- This part closes two water channels along the conductor of a 500 A welding torch neck, and shares the current.
- Conductor: 12.7 mm round, with two opposite flats 9.6 mm apart. Water runs forward along one flat and back along the other; none may slip across between them.
- Front: it butts on the head's 13.93 mm flange and laps a 12.6 mm land, 7.5 mm long. Behind the land it also encloses a 4 mm ring chamber.
- Rear: a socket in the connection block, 14.03 mm in diameter and 3.5 mm deep.
- Path from the flange: 65.5 mm straight, 45 degrees at 80 mm radius, 151 mm straight.
- Around it: insulators with bores from 14.03 mm up.
- Water at 5 bar; both ends must be tight.
- It has to go on from the rear, over the straight conductor. Yearly need: 500.

A tube that slides 280 mm along the conductor needs play, yet in use it must have none, or water takes a short cut between the channels and misses the head. So it goes on loose and is then closed.

The stock is 14.287 mm copper tube with a 0.6 mm wall, whose 13.09 mm bore passes the conductor easily. A radial press shrinks it onto the 12.7 mm conductor. Its length stays, so the wall grows to about 0.62 mm and the outside becomes 13.93 mm, which fits the block's socket with 0.1 mm for braze.

Copper suits the press, the bend and the braze, and adds 26 mm² to the current's path. At 5 bar the hoop stress is about 5 MPa (0.5 x 6.35 / 0.615), so strength doesn't set the wall.

The ends are square, with 0.2 mm chamfers. The tube is bent with the conductor inside it.

The model, in OpenSCAD:

```openscad
// Water jacket. Pressed on the conductor and bent.

$fn = 96;
BEND_FN = 240;
eps = 0.01;

BEND_ANGLE = 45;
BEND_RADIUS = 80;
REAR_STRAIGHT = 32.5;  // body's front face to the bend
FRONT_STRAIGHT = 110.5;  // bend to the nozzle's face
// 9/16 inch tube; the radial press thickens its wall and leaves its length
JACKET_STOCK_D = 14.287;
JACKET_STOCK_WALL = 0.6;
JACKET_EDGE = 0.2;
CONDUCTOR_D = 12.7;
JACKET_STOCK_BORE = JACKET_STOCK_D - 2 * JACKET_STOCK_WALL;
JACKET_D = round(100 * sqrt(pow(CONDUCTOR_D, 2) + pow(JACKET_STOCK_D, 2) - pow(JACKET_STOCK_BORE, 2))) / 100;  // tight on the conductor, so that no water slips from one channel to the other
TIP_RECESS = 1;
TIP_BODY = 20;
HOLDER_BODY = 21;
HEAD_FLANGE = 3;
CAP_LENGTH = 24.5;
FLANGE_LENGTH = 10;  // of the body insulator: the black ring
BARREL_LENGTH = 51.5;
RING_LENGTH = 18.5;
// what outer tube, flange and jacket each show behind the body
OUTER_PROUD = 4;
REAR_FLANGE = 3.5;
JACKET_PROUD = 3;
BLOCK_JACKET_DEPTH = 3.5;  // this seam is fed from the front
TIP_AT = TIP_RECESS;
HOLDER_AT = TIP_AT + TIP_BODY;
HEAD_AT = HOLDER_AT + HOLDER_BODY;
JACKET_AT = HEAD_AT + HEAD_FLANGE;
BARREL_X = CAP_LENGTH + FLANGE_LENGTH;
RING_X = BARREL_X + BARREL_LENGTH;
BODY_END = RING_X + RING_LENGTH;
OUTER_END = BODY_END + OUTER_PROUD;
BLOCK_X = OUTER_END + REAR_FLANGE + JACKET_PROUD;
JACKET_END = BLOCK_X + BLOCK_JACKET_DEPTH;

// A straight rod up from the bend, with its free end chamfered.
module straight(d, length, edge) {
    hull() {
        translate([0, 0, -eps])
            cylinder(d = d, h = length - edge + eps);
        cylinder(d = d - 2 * edge, h = length);
    }
}

// A rod along the neck's centre line, from x = end forward to a station.
module neck(d, station, end, edge = 0) {
    translate([-REAR_STRAIGHT, 0, 0])
        rotate([0, 90, 0])
            straight(d, end + REAR_STRAIGHT, edge);

    translate([-REAR_STRAIGHT, 0, -BEND_RADIUS]) {
        rotate([90, 0, 0])
            rotate([0, 0, 90])
                rotate_extrude(angle = BEND_ANGLE, $fn = BEND_FN)
                    translate([BEND_RADIUS, 0])
                        circle(d = d, $fn = 96);

        rotate([0, -BEND_ANGLE, 0])
            translate([0, 0, BEND_RADIUS])
                rotate([0, -90, 0])
                    straight(d, FRONT_STRAIGHT - station, edge);
    }
}

module jacket() {
    difference() {
        neck(JACKET_D, JACKET_AT, JACKET_END, JACKET_EDGE);
        neck(CONDUCTOR_D, JACKET_AT - 1, JACKET_END + 1);
    }
}

jacket();
```
